Where four wires leave a small robot servo, this bush must hold them against tugs, keep dust out and press the circuit board up against its stops. The wires are 1.15 mm thick and stand on a 1.5 mm square; they already have their plug at one end and are soldered to the board at the other. The bush sits in a pocket of 7.4 × 7.8 mm, 1.8 mm deep, whose walls slide over it from below, on a floor with a 6.0 × 6.4 mm window; the board's underside is 2.9 mm above that floor. Gear grease may reach it, and 10,000 are needed a year.

With both ends of the lead finished, nothing can be threaded on. The bush is therefore slit from one side, and the slit runs between the two rows of wire holes and opens into all four. It goes on sideways.

It needs to stretch, grip and stand grease, so it is moulded in NBR. Free, it measures 7.9 × 8.3 mm, which is 0.5 mm more than the pocket each way. The slit is also 0.5 mm wide, so the pocket closes it at the bush's lower end and shuts the 1.15 mm holes on the wires there.

At 3.1 mm long it is 0.2 mm taller than its space, and that squeeze holds the board up without a screw. Its outline overlaps the window all round, so a pull on the lead cannot draw it through easily. A 0.3 mm chamfer on the lower edge leads it into the pocket.

CAD program (CadQuery, mm):

```python
"""Cable bush."""

import cadquery as cq

LOW_SEAM = 4.9
LEAD_IN = 0.3
SKIN = 1.0
BOARD_THICK = 1.0
BOARD_Z = LOW_SEAM - BOARD_THICK
WIRE_PITCH = 1.5
PLUG_WIDE = 6
PLUG_HIGH = 5
PLUG_RIB = 0.6
EXIT_PLAY, EXIT_CORNER = 0.4, 0.5  # the plug passes through the cover's window
EXIT_LONG, EXIT_WIDE = PLUG_HIGH + PLUG_RIB + EXIT_PLAY, PLUG_WIDE + EXIT_PLAY
BUSH_LEDGE = 0.7
BUSH_HOLE = 1.15
BUSH_SLIT = 0.5
BUSH_SQUEEZE, BUSH_PRELOAD = 0.5, 0.2  # the pocket shuts the slit on the wires, and the bush's end holds the board up against its stops
BUSH_LONG = BOARD_Z - SKIN + BUSH_PRELOAD


def exit_plan(grown=0.0):
    """The cable's window; grown, the bush."""
    return (
        cq.Sketch()
        .rect(EXIT_LONG + 2 * grown, EXIT_WIDE + 2 * grown)
        .vertices()
        .fillet(EXIT_CORNER + grown)
        .reset()
    )


wires = (
    cq.Workplane("XY")
    .rarray(WIRE_PITCH, WIRE_PITCH, 2, 2)
    .circle(BUSH_HOLE / 2)
    .extrude(BUSH_LONG)
)
slit = (
    cq.Workplane("XY")
    .center(WIRE_PITCH - EXIT_LONG, 0)
    .slot2D(2 * EXIT_LONG, BUSH_SLIT)
    .extrude(BUSH_LONG)
)

bush = (
    cq.Workplane("XY")
    .placeSketch(exit_plan(BUSH_LEDGE + BUSH_SQUEEZE / 2))
    .extrude(BUSH_LONG)
    .faces("<Z")
    .edges()
    .chamfer(LEAD_IN)
    .cut(wires)
    .cut(slit)
)

result = bush
```
